Each leg of a camera drone swings 75° on one pin at every take-off and landing.

- The fork on the airframe is 24 mm wide outside, with a 12.2 mm gap.
- The leg's tongue, 12 mm wide, turns in that gap.
- Fork and tongue are aluminium, with reamed 5.0 mm bores in line.
- A hard landing loads the joint with 880 N across the pin.
- The pin must stay in by itself, yet come out with hand tools when a leg is changed.
- A spring runs past one side of the fork: stay within 4 mm of each outer face.
- Outdoors, with grease. Two an aircraft, 100 a year.

Bending decides the material. Each cheek takes 440 N, and the lever from mid-cheek into the tongue is about 6 mm, so the pin sees some 2.7 N·m: 220 MPa on a 5 mm diameter. Soft stainless yields near that. Grade 420 hardened to 50 HRC is several times stronger, resists rust, and wears little in aluminium bores.

It is turned, hardened, then ground to 4.96 mm, which gives 0.04 mm of clearance for a free but close swing.

One end has a head 7 mm across and 2 mm high. The other has a groove, 3.2 mm at its root and 0.7 mm wide, for a standard E-clip that a screwdriver removes. The groove begins 24.1 mm under the head, so there is at least 0.1 mm of end play on the fork. The tip ends 2.4 mm beyond the fork, inside the 4 mm allowed, with a 0.4 mm chamfer to find the bores.

The part in FreeCAD (millimetres):

```python
"""Pivot pin."""

import FreeCAD as App
import Part
from FreeCAD import Vector

PIVOT_D = 5
PIN_HEAD, PIN_TIP, CLIP_GROOVE = (7, 2), 2.3, (3.2, 0.7)  # groove for a DIN 6799 3.2 clip
FORK_W = 24
SLIP = 0.04


def turned(*points):
    """A solid of revolution about z through (radius, z) corners."""
    corners = [Vector(r, 0, z) for r, z in points]
    half = Part.Face(Part.makePolygon(corners + corners[:1]))
    return half.revolve(Vector(0, 0, 0), Vector(0, 0, 1), 360)


def make_pivot_pin(grinding_stock=0.0):
    r, head, root, groove = (PIVOT_D - SLIP) / 2 + grinding_stock, PIN_HEAD[0] / 2, CLIP_GROOVE[0] / 2, -FORK_W - 0.1
    land, tip = groove - CLIP_GROOVE[1], groove - PIN_TIP
    return turned((0, PIN_HEAD[1]), (head - 0.5, PIN_HEAD[1]), (head, PIN_HEAD[1] - 0.5), (head, 0), (r, 0), (r, groove), (root, groove), (root, land),
                  (r, land), (r, tip + 0.4 + grinding_stock), (r - 0.4 - grinding_stock, tip), (0, tip))


result = make_pivot_pin()
Part.show(result)
```
